A bottle-top pump carries its dispensing tip on a telescopic arm; this is the fixed half. Datum: bottle axis and rim, front = -y.

- Pump jacket: flat front at y = -26.3. Two L-shaped upright rails, heads turned outward to x = ±10.1, rear faces 2 mm off the flat at their foot. Side lugs near z = 9.6 can hold a catch. The arm goes on from above, by hand, without tools.
- Plug valve at y = -41: 13 mm body with wings to x = ±8.8, front faces at y = -41.9, to be held back against 5 N. Its 9 mm stem rises through the top. The toggle, at z = 43.2, has 2 mm lugs of 30° and 52° at 5 to 8 mm radius, and must stop after 90°.
- Tube: 3 mm, rising near y = -78.
- Slide: bar 7.4 x 8.4 mm, z 32.3 to 40.7, travel 78 mm, braked by a 9.6 x 10.8 x 1.5 mm rubber washer; 12 N pull.
- Reagent splashes; 4,000 a year.

A light cover that snaps on and shrugs off splashes suits moulded PP. I make it a channel with 2 mm walls, open below, so one core forms most of the inside and the valve and tube stay hidden yet reachable.

It tapers from 26 mm wide at the jacket to 11 mm at the tip. The side walls are deepest at the root, where bending is greatest, and slope up to 12.7 mm at the tip.

Ribs drop behind the rail heads and take the pull, while two catches click under the lugs to stop it lifting. Another pair of ribs stands 0.2 to 0.4 mm before the valve's wings and keeps the valve in.

Round the stem hole, two curved slots open into it and leave two teeth that stop the toggle's lugs after 90°. The lugs are unequal, yet they alone would let the toggle go on wrong: turned 102 to 170° anticlockwise from its forward stop, each lug would drop into the other's slot, and there the valve can shut off the pump. So a curved rib, 2 mm high, stands on the top, behind the stem and to its right, 10 to 11.5 mm from its axis. A toggle put on wrong lands with its blade on the rib, 1.8 mm above its seat, and can't snap on. In use the blade swings only between front and left, clear of the rib.

The last 27 mm is solid round a close tunnel that guides the slide, with a slot for the brake washer. A rounded boss leads the tube out.

CAD program (build123d, mm):

```python
"""Arm."""

from math import radians, tan
from build123d import *

WALL = 2
DRAFT = 0.6
PLAY = 0.2
CUT = Mode.SUBTRACT
JACKET_FACE = 26.3
SIDES = (-1, 1)
FEED_Z = 23.5
VALVE_Y = -41
TOGGLE_D = 17
VALVE_D = 13
STEM_D = 9
LUGS = [(22, 30), (190, 52)]
WING = (8.8, 2)
RIB_Y = -JACKET_FACE - 2.15
CATCH_X = 10.15
CATCH_Z = 9.6
ARM_Z, ARM_ROOT, ARM_TIP, ARM_KNEE, TIP_H = (7.5, 43), (13, -22), (5.5, -157), -54, 12.7
ARM_DROP = 12
BAR_W = 7.4
BAR_Z = (32.3, 40.7)
THROAT_Y = -130
BRAKE = (9.6, 10.8)
BRAKE_T = 1.5
BRAKE_Y = -153.5
TUBE_D = 3
TUBE_Y = -78


def lean(height):
    """How far a drafted wall moves in over its height."""
    return abs(height) * tan(radians(DRAFT))


def turned(*profile, mode=Mode.ADD):
    """A feature revolved about z from (radius, z) corners."""
    add(Solid.revolve(Face(Wire.make_polygon([(r, 0, z) for r, z in profile])), 360, Axis.Z), mode=mode)


def round_(d, z0, z1, draft=0, mode=Mode.ADD):
    """A boss or hole, d across at z0; draft 1 narrows it toward z1, -1 widens it."""
    turned((0, z0), (d / 2, z0), (d / 2 - draft * lean(z1 - z0), z1), (0, z1), mode=mode)


def pad(w, h, z0, z1, draft=0, r=0, mode=Mode.ADD):
    """The same with a rectangle of corner radius r."""
    wide, narrow, more = (z0, z1, 0) if draft >= 0 else (z1, z0, -draft * lean(z1 - z0))
    face = Face.make_rect(w + 2 * more, h + 2 * more, Plane((0, 0, wide), (1, 0, 0), (0, 0, narrow - wide)))
    face = face.fillet_2d(r + more, face.vertices()) if r else face
    way = Vector(0, 0, narrow - wide)
    add(Solid.extrude_taper(face, way, abs(draft) * DRAFT) if draft else Solid.extrude(face, way), mode=mode)


def sectors(inner, outer, arcs, mode=Mode.ADD):
    """Ring sectors (start, angle), a wall deep: the toggle's stop lugs, their slots, or the rib beside them."""
    section = Face(Wire.make_polygon([(inner, 0, 0), (outer, 0, 0), (outer, 0, -WALL), (inner, 0, -WALL)]))
    add([Solid.revolve(section, angle, Axis.Z).rotate(Axis.Z, start) for start, angle in arcs], mode=mode)


def arm_form(inset=0):
    """The arm's wedge seen from above, or the room under its top."""
    with BuildPart() as form:
        for z in (ARM_Z[1] - inset, 0):
            with BuildSketch(Plane.XY.offset(z)):
                (root, y0), (tip, y1) = [(w - inset + lean(ARM_Z[1] - z), y) for w, y in (ARM_ROOT, ARM_TIP)]
                Polygon((root, y0), (-root, y0), (-tip, y1), (tip, y1), align=None)
        loft(ruled=True)
        if inset:
            with Locations((0, THROAT_Y - 20)):
                pad(40, 40, ARM_Z[1], BAR_Z[0] - 1.8, 1, mode=CUT)
    return form.part


def arm_tunnel():  # guides the slide
    with BuildPart() as tunnel:
        for y, more in ((0.2, 0), (-3, 0), (-50, 2 * lean(47))):
            with BuildSketch(Plane(Pos(0, THROAT_Y + y, sum(BAR_Z) / 2) * FORWARD)):
                Trapezoid(BAR_W + PLAY + more, BAR_Z[1] - BAR_Z[0] + PLAY + more, 90 - DRAFT, rotation=180)
        loft(ruled=True)
    return tunnel.part


def arm_clearing():
    """What lies under the arm's sloping edge and behind its root."""
    with BuildPart() as clearing:
        with BuildSketch(Plane.YZ):
            (low, top), root, tip = ARM_Z, -JACKET_FACE - 0.02, ARM_Z[1] - TIP_H
            Polygon((0, -1), (0, top), (root + lean(top - low), top), (root, low), (ARM_KNEE, low), (ARM_TIP[1], tip), (-200, tip), (-200, -1), align=None)
        extrude(amount=50, both=True)
    return clearing.part


def tube_eye():  # lets the tube lean forward through the arm's boss
    with BuildPart() as eye:
        with BuildSketch(Plane((0, TUBE_Y, ARM_Z[1] + 3))):
            SlotOverall(TUBE_D + 0.5, TUBE_D + 0.1, 90)
        with BuildSketch(Plane((0, TUBE_Y + 0.9, ARM_Z[1] - WALL))):
            SlotOverall(TUBE_D + 2.4, TUBE_D + PLAY, 90)
        loft(ruled=True)
    return eye.part


def brake_slot():
    with BuildPart() as slot:
        with Locations((0, BRAKE_Y)):
            pad(BRAKE[0], BRAKE_T + PLAY, (sum(BAR_Z) + BRAKE[1]) / 2, FEED_Z, -1)
    return slot.part


FORWARD = Rot(X=90)

low, top = ARM_Z
with BuildPart() as arm:
    add(arm_form())
    fillet([e for e in arm.edges().group_by(Axis.Z)[-1] if abs(e.center().X) > 1], 0.8)
    add(arm_form(WALL), mode=CUT)
    add(arm_tunnel(), mode=CUT)
    with Locations([(k * 10, RIB_Y + 1.5) for k in SIDES]):  # ribs behind the jacket's rails
        pad(4, 3, top - WALL, top - WALL - ARM_DROP, 1)
    with Locations([(k * (VALVE_D / 2 + 2.3), VALVE_Y - WING[1] / 2 - 0.9) for k in SIDES]):  # ribs before the valve's wings hold it back
        pad(4, 1.6, top - WALL, FEED_Z - 6, 1)
    with BuildSketch(Plane.XZ.offset(-RIB_Y - PLAY)):  # catches click under the jacket's lugs
        with Locations((CATCH_X, CATCH_Z)):
            Polygon((0, 0), (0, -0.5), (0.75, low - CATCH_Z), (1.5, low - CATCH_Z), (1.5, 0.9), align=None)
        mirror(about=Plane.YZ)
    extrude(amount=-3)
    add(arm_clearing(), mode=CUT)
    with Locations((0, TUBE_Y)):
        round_(6.6, top, top + 3, 1)
        fillet(arm.edges().sort_by(Axis.Z)[-1], 1.4)
    add(tube_eye(), mode=CUT)
    with Locations((0, VALVE_Y, top)):
        round_(STEM_D + 2 * PLAY, 0, -WALL, mode=CUT)
        sectors(STEM_D / 2, TOGGLE_D / 2 - 0.3, [(start - 90.3, angle + 90.6) for start, angle in LUGS], CUT)
    with Locations((0, VALVE_Y, top + WALL)):  # rib under the blade of a toggle put on wrong, so that it can't seat
        sectors(10, 11.5, [(25, 42)])
    add(brake_slot(), mode=CUT)

result = arm.part
```
